Lower body half of a folding, egg-shaped toy drone (60 × 96 mm ellipse). Heights are from the floor, distances from the egg's axis, in mm.
- Waist at 55.5, flat bottom at 13.4; half of an 8.6 lens hole at the front of the waist.
- Four diagonal arm slots, 11 to 12 wide, foot at 17.
- Upper half, 1.0 thick: crescent windows 1.5 wide, radius 1.65, at 59.3, 8.8 beside the middle, front and rear; 3.3 posts 13.9 left and right, ending at 26, for 1.7 × 5 screws.
- Folded blades, 8 wide, hang to 22 behind the slots. Arm hooks stop at 9.3, height 18.
- Sliding stand: 8.9 sleeve, 6.4 spring ending at 17.7, 4.4 stem with 3.5 flats, 2.2 keys 10.4 front and rear. Push 20 N.
- Padded cell ends at 35.6, 21.6 rearward; 0.8 camera board at 37.5, 21.2 forward.
- 100,000 yearly.

The slots cut this half into four tall panels joined only near the floor, so stiffness decides the shape. I mould it in ABS with a 1.0 mm skin and a 1.2 mm floor. Walls line the slots, 0.9 mm thick at the waist and, with draft on both faces, 1.7 mm at the slots' feet. Below 27.5 mm they run on to the middle, where they brace the panels and leave a 9 mm channel that keeps each folded blade in line.

The stand's push ends in a central cup with a 9.3 mm bore and a 1.2 mm ceiling. Four webs carry it to the walls, and four ribs on the diagonals stop the arm hooks. The stem's hole has flats, so the latch can't turn.

At the waist, four tabs carry crescent barbs that catch by 0.5 mm; two slides form them. Four narrower tabs at the sides locate the halves. Funnelled sockets lead the posts onto their screw seats. Ribs under the cell and slotted ribs for the camera board draw with the main core.

The model, in FreeCAD:

```python
"""Lower shell."""

import math
import FreeCAD as App
import Part
from FreeCAD import Vector

EGG_R, EGG_HALF_H = 30, 48
WAIST_Z, SEAM_Z, BOTTOM_Z = 55.5, 84.3, 13.4
SKIN, WALL, RIB, INNER_R, DRAFT, BOSS_DRAFT = 1.0, 1.2, 0.9, 0.5, 0.6, 1
GRIP = 0.1  # here the camera board's play on each face in its slots
ARM_ANGLES = {"rear right": 45, "rear left": 135, "front left": 225, "front right": 315}
SLOT_ROWS = [(4.3, 98), (4.65, 65.5), (6.1, 56.5), (5.5, 30), (5.95, 23.4)]
SLOT_BLEND, SLOT_EDGE_R = 10, 0.4
RETURN_BEYOND = 0.8
RETURN_Y = 6.3
GUIDE_TOP_Z = 27.5  # below this the side walls run on to the middle and brace the panels
GUIDE_HALF_W, GUIDE_FLARE_X = 4.5, (8, 13.8)  # they narrow, and keep a folded blade within 2 degrees of its slot
CELL_BAY_X, CAMERA_BAY_X, BAY_LEAD_IN = 14.2, 19.5, (0.45, 1.5)  # walls of the rear and front bay, from these depths to the skin
BACK_WALL_X = 14.3
ARM_UNDER_R, ARM_UNDER_HALF_H = 26.5, 43.5
HOOK_END_X = 9.3
HOOK_TOP_Z = 18.85
EYE_X, EYE_Z, EYE_R, EYE_W = 8.8, 59.3, 1.65, 1.5
TAB_W, TAB_TOP_Z, TAB_INNER_R, SNAP_CATCH = 4.6, 62.6, 27.6, 0.5
LOCATOR_W, LOCATOR_TOP_Z = 2, 58.5
TIE_X, TIE_D, TIE_TUBE_D, TIE_BORE, TIE_SOCKET = 13.9, 3.3, 5.5, 3.6, 1.5  # two posts of the upper shell are screwed to the lower one
BEZEL_D = 8.4
CAMERA_BACK_Y = 23.5
CAMERA_BOARD_H = 36
CAMERA_BOARD_Y = 21.2
BOARD_T = 0.8
BOARD_RIB_X = 6.3
BOARD_PLAY = 0.3
BOARD_SEAT = 2.5
BOARD_LEAD_IN = 0.9
CELL_H = 37
CELL_RIB_X = 4.2
CELL_RIB_Y = 17.9
CELL_PAD_GAP = 1.4
CLEAR_D = 1.9
CUP_BORE_R, CUP_TOP_Z, SLIDE_GAP = 4.65, 18.9, 0.2
KEY_D, KEY_Y = 2.2, 10.4  # two posts of the stand take its twist into the shell
STEM_D = 4.4
STEM_FLATS = 3.5
TIE_FOOT_Z = GUIDE_TOP_Z - TIE_SOCKET
CELL_LOW_Z = WAIST_Z - CELL_H / 2
TIES = [(i * TIE_X, 0) for i in (1, -1)]
SLOT_PLACES = list(ARM_ANGLES.values())
FRONT_AND_REAR = [0, 180]
SIDES = [90, 270]
FAR = 40
LEAN = math.tan(math.radians(DRAFT))


def around(shape, angles):
    """Copies of a shape, turned about the egg's axis."""
    return [shape.rotated(Vector(0, 0, 0), Vector(0, 0, 1), a) for a in angles]


def outline(points):
    """A closed polygon."""
    corners = [Vector(*p) for p in points]
    return Part.makePolygon(corners + corners[:1])


def egg(inset=0.0, seam=90):
    """The egg's body, less inset all round."""
    out = Vector(math.cos(math.radians(seam)), math.sin(math.radians(seam)), 0)
    middle = Vector(0, 0, WAIST_Z)
    top = middle + Vector(0, 0, EGG_HALF_H - inset)
    bottom = middle - Vector(0, 0, EGG_HALF_H - inset)
    side = Part.Ellipse(bottom, middle + out * (EGG_R - inset), middle).toShape(0, math.pi)
    axis = Part.LineSegment(top, bottom).toShape()
    return Part.Face(Part.Wire([side, axis])).revolve(Vector(0, 0, 0), Vector(0, 0, 1), 360)


def hollow(low_z, top_z):
    """The room inside the wall between two heights, its corners rounded."""
    room = egg(SKIN).common(block(low_z, top_z))
    rims = [e for f in room.Faces if isinstance(f.Surface, Part.Plane) for e in f.Edges]
    return room.makeFillet(INNER_R, rims)


def egg_radius(z, inset=0.0):
    return (EGG_R - inset) * math.sqrt(1 - ((z - WAIST_Z) / (EGG_HALF_H - inset)) ** 2)


def block(low_z, top_z):
    """A box between the given limits."""
    return Part.makeBox(2 * FAR, 2 * FAR, top_z - low_z, Vector(-FAR, -FAR, low_z))


def rib(xs, ys, tip_z, root_z):
    """A drafted rib with the given size at its tip."""
    (x0, x1), (y0, y1) = sorted(xs), sorted(ys)
    ends = []
    for z, g in ((tip_z, 0), (root_z, LEAN * abs(root_z - tip_z))):
        ends.append(outline([(x0 - g, y0 - g, z), (x1 + g, y0 - g, z), (x1 + g, y1 + g, z), (x0 - g, y1 + g, z)]))
    return Part.makeLoft(ends, True, True)


def post(at, d, tip_z, root_z, draft=BOSS_DRAFT):
    """A drafted boss or core pin with the diameter d at its tip."""
    height = abs(root_z - tip_z)
    return Part.makeCone(d / 2, d / 2 + math.tan(math.radians(draft)) * height, height, Vector(*at, tip_z), Vector(0, 0, root_z - tip_z))


def prism(points, start, end):
    """A (y, z) polygon, drawn out along x from start to end."""
    return Part.Face(outline([(start, y, z) for y, z in points])).extrude(Vector(end - start, 0, 0))


def turned(points, seam=45):
    """A (radius, height) polygon revolved about the egg's axis."""
    c, s = math.cos(math.radians(seam)), math.sin(math.radians(seam))
    return Part.Face(outline([(r * c, r * s, z) for r, z in points])).revolve(Vector(0, 0, 0), Vector(0, 0, 1), 360)


def slot_half_width(z):
    (w0, z0), (w1, z1) = next(pair for pair in zip(SLOT_ROWS, SLOT_ROWS[1:]) if z >= pair[1][1] or pair[1] == SLOT_ROWS[-1])
    return w0 + (w1 - w0) * (z - z0) / (z1 - z0)


def blend(before, corner, after):
    """Start, middle and end of the arc that rounds a corner of a slot's side."""
    u, v = (before - corner).normalize(), (after - corner).normalize()
    half = u.getAngle(v) / 2
    reach = SLOT_BLEND / math.tan(half)
    depth = SLOT_BLEND / math.sin(half) - SLOT_BLEND
    return corner + u * reach, corner + (u + v).normalize() * depth, corner + v * reach


def slot_side(path):
    """One side of a slot, its corners rounded."""
    curves, at = [], path[0]
    for before, corner, after in zip(path, path[1:], path[2:]):
        start, middle, end = blend(before, corner, after)
        curves += [Part.LineSegment(at, start), Part.Arc(start, middle, end)]
        at = end
    return [*curves, Part.LineSegment(at, path[-1])]


def slot(top_z, start_x):
    """The room of one slot up to a height, along +x."""
    side = [(slot_half_width(top_z), top_z), *((w, z) for w, z in SLOT_ROWS if z < top_z)]
    right = [Vector(start_x, w, z) for w, z in side]
    left = [Vector(start_x, -w, z) for w, z in reversed(side)]
    # The foot is an arc tangent to both sides
    (w0, z0), (w1, z1) = SLOT_ROWS[-2:]
    slope = (w1 - w0) / (z0 - z1)
    foot_z = z1 - w1 * slope - w1 * math.sqrt(1 + slope ** 2)
    foot = Part.Arc(right[-1], Vector(start_x, 0, foot_z), left[0])
    top = Part.LineSegment(left[-1], right[0])
    wire = Part.Wire([c.toShape() for c in (*slot_side(right), foot, *slot_side(left), top)])
    return Part.Face(wire).extrude(Vector(FAR - start_x, 0, 0))


def blade_channel(top_z, wall=0.0):
    """The room between a slot's walls in the lower shell, which narrows toward the middle; with wall, their outside."""
    near, far = GUIDE_FLARE_X
    ends = []
    for z in (BOTTOM_Z, top_z):
        more = wall + LEAN * (GUIDE_TOP_Z - z) * (1 if wall else -1)
        narrow, wide = GUIDE_HALF_W + more, RETURN_Y - LEAN * (WAIST_Z - GUIDE_TOP_Z) + more
        side = [(0, narrow), (near, narrow), (far, wide), (FAR, wide)]
        ends.append(outline([*((x, -y, z) for x, y in side), *((x, y, z) for x, y in reversed(side))]))
    return Part.makeLoft(ends, True, True)


BAYS = [(ARM_ANGLES["rear right"], CELL_BAY_X), (ARM_ANGLES["front left"], CAMERA_BAY_X)]  # the slots whose +y side is a bay's wall


def skin():
    """The egg with its four slots up to just above the waist, from which this shell is cut."""
    top_z = WAIST_Z + 1
    body = egg().cut(around(slot(top_z, BACK_WALL_X - RIB / 2), SLOT_PLACES))
    outside = max(body.Faces, key=lambda f: f.Area)
    # The egg's own seam lies at x = 0
    rims = [e for e in outside.Edges if abs(e.CenterOfMass.x) > 1 and e.CenterOfMass.z < top_z - 0.1]
    return body.makeFillet(SLOT_EDGE_R, rims)


def eyes(width):
    """Both crescents of the rear panel, drawn out along -y."""
    def polar(r, angle):
        return Vector(r * math.cos(math.radians(angle)), 0, r * math.sin(math.radians(angle)))

    half = width / 2
    inner, outer = EYE_R - half, EYE_R + half
    crescent = Part.Wire([arc.toShape() for arc in (
        Part.Arc(polar(outer, 10), polar(outer, 90), polar(outer, 170)),
        Part.Arc(polar(outer, 170), polar(EYE_R, 170) + polar(half, 260), polar(inner, 170)),
        Part.Arc(polar(inner, 170), polar(inner, 90), polar(inner, 10)),
        Part.Arc(polar(inner, 10), polar(EYE_R, 10) + polar(half, -80), polar(outer, 10)),
    )])
    eye = Part.Face(crescent).extrude(Vector(0, -FAR / 2, 0))
    return [eye.translated(Vector(x, FAR, EYE_Z)) for x in (EYE_X, -EYE_X)]


def lens_hole():
    return Part.makeCylinder(BEZEL_D / 2 + 0.1, FAR / 2, Vector(0, -CAMERA_BACK_Y - 2, WAIST_Z), Vector(0, -1, 0))


def holders():
    """Ribs that take the lower end of the cell and of the camera board."""
    root_z = BOTTOM_Z + WALL / 2
    cell_end = CELL_LOW_Z - CELL_PAD_GAP
    board_end = WAIST_Z - (CAMERA_BOARD_H / 2 + BOARD_PLAY)
    seat_z = board_end + BOARD_SEAT
    tip_z = seat_z + 2 * BOARD_LEAD_IN
    # The upper notch grips the board; the lower one only guides it
    middle, half = -CAMERA_BOARD_Y - BOARD_T / 2, BOARD_T / 2 + GRIP
    notch = [(half, board_end), (half, seat_z), (half + BOARD_LEAD_IN, tip_z)]
    room = prism([*((middle + y, z) for y, z in notch), *((middle - y, z) for y, z in reversed(notch))], -FAR, FAR)
    inside = egg(WALL / 2)
    ribs = []
    for x in (CELL_RIB_X, 0, -CELL_RIB_X):
        ribs.append(rib((x - SKIN / 2, x + SKIN / 2), (CELL_RIB_Y, EGG_R), cell_end, root_z).common(inside))
    for x in (BOARD_RIB_X, -BOARD_RIB_X):
        ribs.append(rib((x - SKIN / 2, x + SKIN / 2), (2.2 - CAMERA_BOARD_Y, -EGG_R), tip_z, root_z).cut(room).common(inside))
    return ribs


def waist_tab(inner_r, tip_z, xs):
    """A tab that reaches up across the waist inside the rear panel of the other half."""
    outer, root_z = EGG_R - SKIN - 0.08, WAIST_Z - 19
    tip = min(egg_radius(tip_z, SKIN) - 0.1, outer - 0.4)
    body = turned([(inner_r, tip_z), (tip, tip_z), (outer, WAIST_Z + 1), (outer + 0.02, WAIST_Z), (EGG_R, WAIST_Z), (EGG_R, root_z), (inner_r - LEAN * abs(tip_z - root_z), root_z)])
    return body.common(rib(xs, (FAR / 2, FAR), tip_z, root_z)).common(egg(WALL / 2))


def stem_hole(gap, low_z, height):
    """Room for the slider's stem: round with two flats, which keep the slider from turning; the stand has its keys."""
    width = STEM_FLATS + 2 * gap
    stem = Part.makeCylinder(STEM_D / 2 + gap, height, Vector(0, 0, low_z))
    return stem.common(Part.makeBox(width, 2 * STEM_D, height, Vector(-width / 2, -STEM_D, low_z)))


def make_lower_shell():
    root_z, back_y = BOTTOM_Z + WALL / 2, RETURN_Y + RIB
    side_wall = rib((BACK_WALL_X, FAR), (-back_y, 0), WAIST_Z, root_z).cut(under_arm(-RETURN_BEYOND))
    # A web ties the screw's tube to the wall
    x = TIE_X / math.sqrt(2)
    side_wall = side_wall.fuse(rib((x - 0.5, x + 1.5), (-x, 0), GUIDE_TOP_Z - TIE_SOCKET, root_z)).removeSplitter()

    across, down = BAY_LEAD_IN
    lead_in = prism([(back_y - across, WAIST_Z), (back_y + across, WAIST_Z), (back_y + across, WAIST_Z - 2 * down)], 0, FAR)
    bay_walls = []
    for place, start_x in BAYS:
        bay_wall = rib((start_x, FAR), (0, back_y), WAIST_Z, root_z).cut(lead_in)
        bay_walls += around(side_wall.fuse(bay_wall).removeSplitter(), [place])
    walls = bay_walls[0].fuse(bay_walls[1:])
    walls = walls.fuse(walls.mirror(Vector(0, 0, 0), Vector(1, 0, 0))).removeSplitter()
    walls = walls.fuse(around(blade_channel(GUIDE_TOP_Z, RIB), SLOT_PLACES)).removeSplitter()
    walls = walls.cut(around(blade_channel(WAIST_Z + 1), SLOT_PLACES))
    walls = walls.fuse([post(at, TIE_TUBE_D, GUIDE_TOP_Z, root_z, DRAFT) for at in TIES]).removeSplitter()
    walls = walls.common(egg(WALL / 2, 0))

    crest, ramp_z = egg_radius(EYE_Z, SKIN) + SNAP_CATCH, EYE_Z + EYE_R - 0.6
    ring = turned([(TAB_INNER_R + 0.4, WAIST_Z), (crest, WAIST_Z), (crest, ramp_z), (crest - 0.7, ramp_z + 1.4), (TAB_INNER_R + 0.4, ramp_z + 1.4)])
    barbs = [eye.common(ring) for eye in eyes(EYE_W - 0.3)]

    shell = skin().common(block(BOTTOM_Z, WAIST_Z))
    shell = shell.cut(hollow(BOTTOM_Z + WALL, SEAM_Z))
    shell = shell.fuse(walls).removeSplitter()
    shell = shell.fuse(holders()).removeSplitter()
    tabs = []
    for x in (EYE_X, -EYE_X):
        tabs += around(waist_tab(TAB_INNER_R, TAB_TOP_Z, (x - TAB_W / 2, x + TAB_W / 2)), FRONT_AND_REAR)
        tabs += around(waist_tab(TAB_INNER_R, LOCATOR_TOP_Z, (x - LOCATOR_W / 2, x + LOCATOR_W / 2)), SIDES)
    shell = shell.fuse(tabs).removeSplitter()
    shell = shell.fuse([b for barb in barbs for b in around(barb, FRONT_AND_REAR)]).removeSplitter()
    shell = shell.cut(lens_hole())

    # Funnelled sockets for the upper shell's posts, and the wells of their screws
    socket = TIE_D / 2 + 0.08
    funnel = turned([(0, TIE_FOOT_Z), (socket, TIE_FOOT_Z), (socket + 0.02, TIE_FOOT_Z + 0.6), (socket + 0.6, GUIDE_TOP_Z), (0, GUIDE_TOP_Z)])
    shell = shell.cut([funnel.translated(Vector(*at, 0)) for at in TIES])
    shell = shell.cut([post(at, TIE_BORE, TIE_FOOT_Z - WALL, BOTTOM_Z, DRAFT) for at in TIES])
    shell = shell.cut([Part.makeCylinder(CLEAR_D / 2, WALL, Vector(*at, TIE_FOOT_Z - WALL)) for at in TIES])

    # Cup for the return spring, its webs to the walls, and the ribs that the shut hooks stop against
    shell = shell.fuse(post((0, 0), 2 * CUP_BORE_R + 2.2, CUP_TOP_Z, root_z)).removeSplitter()
    web = rib((CUP_BORE_R + 0.5, GUIDE_HALF_W * math.sqrt(2) + 1.1), (-1, 1), CUP_TOP_Z - 0.2, root_z)
    shell = shell.fuse(around(web, [0, 90, 180, 270])).removeSplitter()
    stop = rib((CUP_BORE_R + 0.5, HOOK_END_X - 0.02), (-WALL / 2, WALL / 2), HOOK_TOP_Z - 0.15, root_z)
    shell = shell.fuse(around(stop, SLOT_PLACES)).removeSplitter()
    shell = shell.cut(post((0, 0), 2 * CUP_BORE_R, CUP_TOP_Z - WALL, BOTTOM_Z))
    shell = shell.cut(around(stem_hole(SLIDE_GAP / 2, CUP_TOP_Z - WALL, WALL), [45]))
    shell = shell.cut([Part.makeCylinder(KEY_D / 2 + SLIDE_GAP, WALL, Vector(0, y, BOTTOM_Z)) for y in (KEY_Y, -KEY_Y)])
    return shell.removeSplitter()


def under_arm(grow=0.0):
    """All that lies inside the lower edge of the arm's side walls."""
    middle = Vector(0, -FAR / 2, WAIST_Z)
    top = middle + Vector(0, 0, ARM_UNDER_HALF_H + grow)
    side = middle + Vector(ARM_UNDER_R + grow, 0, 0)
    return Part.Face(Part.Wire([Part.Ellipse(top, side, middle).toShape()])).extrude(Vector(0, FAR, 0))


result = make_lower_shell()
Part.show(result)
```
